A touch-sensing skin is wrapped round a robot's last joint. The joint's end cover must carry the skin's electronics tray and let one lead through.

Datum: joint axis and output seam; x points to the side branch.
- Below, the cover is glued to a ring about 44 mm in radius. The ring's sloping top is at heights 71, 92 and 108.5 mm for x = −45.2, 0 and +45.2.
- Three M3 posts end at height 109.2 on a 73 mm circle, at 60°, 180° and 300°.
- Tray: seats at height 111.4, is 9 mm thick there and needs centring in its 63 mm bore, 6 mm deep. Three 2.9 × 16 mm tapping screws hold it on a 73 mm circle, at 0°, 120° and 240°. Pockets in its underside, 6.8 mm wide and 2.2 mm deep, clear the heads of the posts' screws.
- The lead's grommet needs a 7 mm hole at (−8, 16).
- IP54, indoors. 1,000 a year.

The cover has a sloping edge, bosses and a visible face, so it is moulded in PC-ABS with a 2.2 mm wall and painted.

Its flat shoulder rests on the three posts and takes the tray. A crown 4.5 mm high and 62.4 mm across rises inside the shoulder, centres the tray's bore and stays below its 6 mm depth.

The tray's screws reach 7 mm into the cover, more than the wall. Three bosses therefore hang 6.5 mm below it, with 2.3 mm pilot holes 7.6 mm deep. They are blind, with 1.1 mm left at the bottom, so the screws make no leak.

Inside corners are rounded, 1.1 mm at the shoulder and half that under the crown, where more plastic would leave a sink mark on the face. The tray hides that face here, but the same moulding also covers two other joints, where it shows. The lead's 7 mm hole is therefore drilled after moulding.

CAD program (OpenSCAD, mm):

```openscad
// Skin lid. A small lid, drilled for the readout board's lead.

$fn = 192;
eps = 0.01;

CLEARANCE = 3.4;  // diameter, for the M3 lid screws

// Z runs from the seam at the output toward the lid, X toward the branch.
belly = [45.2, 48];  // widest radius, and its height
lid_r = 43.2;
rim = 55;  // height of the housing's rim on the far side
lid_edge = [71, 92, 108.5];  // height of the lid's lower edge: far side, middle, branch side
shoulder = 38.5;  // housing's shoulder
stator = 19;  // length
lid_screws = [36.5, 3, 60];  // radius, count, first angle

WALL = 2.2;  // mouldings
BOARD = 1.6;  // circuit boards
INSIDE_ROUND = 0.5;  // radius of a moulding's inside corners, as a share of its wall
RIM_WIDTH = 12;
LID_CROWN = 4.5;
POSTS = [12, 8, 16];
WEB = 4.5;
POCKET = 7;
ENCODER_Z = POSTS[0];
DRIVE_Z = ENCODER_Z + BOARD + POSTS[1];
LINK_AT = [-8, 16];
LINK_HOLE = 7;
HOLDER_SCREWS = [lid_screws[0], 3, 0];
HOLDER_BOSS = 6.5;
HOLDER_PILOT = [1.15, 7.6];  // radius, depth

web = shoulder + 1 + stator;
deck = web + WEB + POCKET;  // the face that carries the brake's catch and the boards
ledge = deck + DRIVE_Z + BOARD + POSTS[2] + WALL;

module bolt_circle(circle) {
    for (k = [0 : circle[1] - 1])
        rotate([0, 0, circle[2] + 360 * k / circle[1]])
            translate([circle[0], 0, 0])
                children();
}

function barrel_r(z) =
    belly[0] + (lid_r - belly[0]) * (z - belly[1]) / (ledge - belly[1]);

// The top outer corner p of a wall that leans inward, rounded to radius r.
function corner(p, lean, r, steps = 12) =
    r == 0 ? [p] :
    let (c = p + [r * tan(lean) - r / cos(lean), -r])
    [for (i = [0 : steps])
        let (a = lean + (90 - lean) * i / steps)
        c + r * [cos(a), sin(a)]];

// Height of the lid's edge at x.
function seam(x) =
    let (far = lid_edge[0], middle = lid_edge[1], near = lid_edge[2], r = belly[0])
    [x, middle + (near - far) / 2 * x / r + ((near + far) / 2 - middle) * pow(x / r, 2)];

function circle_centre(a, b, c) =
    let (p = a - b, q = c - b, d = 2 * (p[0] * q[1] - p[1] * q[0]))
    b + [q[1] * (p * p) - p[1] * (q * q), p[0] * (q * q) - q[0] * (p * p)] / d;

// All that lies under the sloping seam of the lid.
module below(reach = 150, steps = 64) {
    edge = belly[0] + 5;
    start = seam(-edge);
    end = seam(edge);
    c = circle_centre(start, seam(0), end);
    radius = norm(start - c);
    a0 = atan2(start[1] - c[1], start[0] - c[0]);
    a1 = atan2(end[1] - c[1], end[0] - c[0]);
    rotate([90, 0, 0])
        linear_extrude(height = 2 * reach, center = true)
            polygon(concat(
                [for (i = [0 : steps])
                    let (a = a0 + (a1 - a0) * i / steps)
                    c + radius * [cos(a), sin(a)]],
                [[reach, end[1]], [reach, -reach], [-reach, -reach], [-reach, start[1]]]
            ));
}

module lid_section(wall = 0, round = 0) {
    crown = lid_r - RIM_WIDTH - wall;
    top = ledge - wall;
    barrel_lean = atan((belly[0] - lid_r) / (ledge - belly[1]));
    crown_lean = atan(0.1 / LID_CROWN);
    polygon(concat(
        [[0, rim], [barrel_r(rim) - wall, rim]],
        corner([barrel_r(top) - wall, top], barrel_lean, round),
        [[crown, top]],
        corner([crown - 0.1, top + LID_CROWN], crown_lean, round / 2),  // less behind the crown, whose face would sink
        [[0, top + LID_CROWN]]
    ));
}

module lid_room() {
    rotate_extrude()
        lid_section(WALL, INSIDE_ROUND * WALL);
}

module make_lid() {
    difference() {
        union() {
            difference() {
                rotate_extrude()
                    lid_section();
                lid_room();
                below();
                translate([0, 0, ledge - WALL - eps])
                    bolt_circle(lid_screws)
                        cylinder(h = WALL + 2 * eps, d = CLEARANCE);
            }
            // blind bosses for the screws of the board holder
            translate([0, 0, ledge - WALL - HOLDER_BOSS])
                bolt_circle(HOLDER_SCREWS)
                    cylinder(h = HOLDER_BOSS + eps, r1 = 2.8, r2 = 2.95);
        }
        translate([0, 0, ledge - HOLDER_PILOT[1]])
            bolt_circle(HOLDER_SCREWS)
                cylinder(h = HOLDER_PILOT[1] + eps, r = HOLDER_PILOT[0]);
    }
}

difference() {
    make_lid();
    translate([LINK_AT[0], LINK_AT[1], ledge + LID_CROWN - WALL - eps])
        cylinder(h = WALL + 2 * eps, d = LINK_HOLE);
}
```
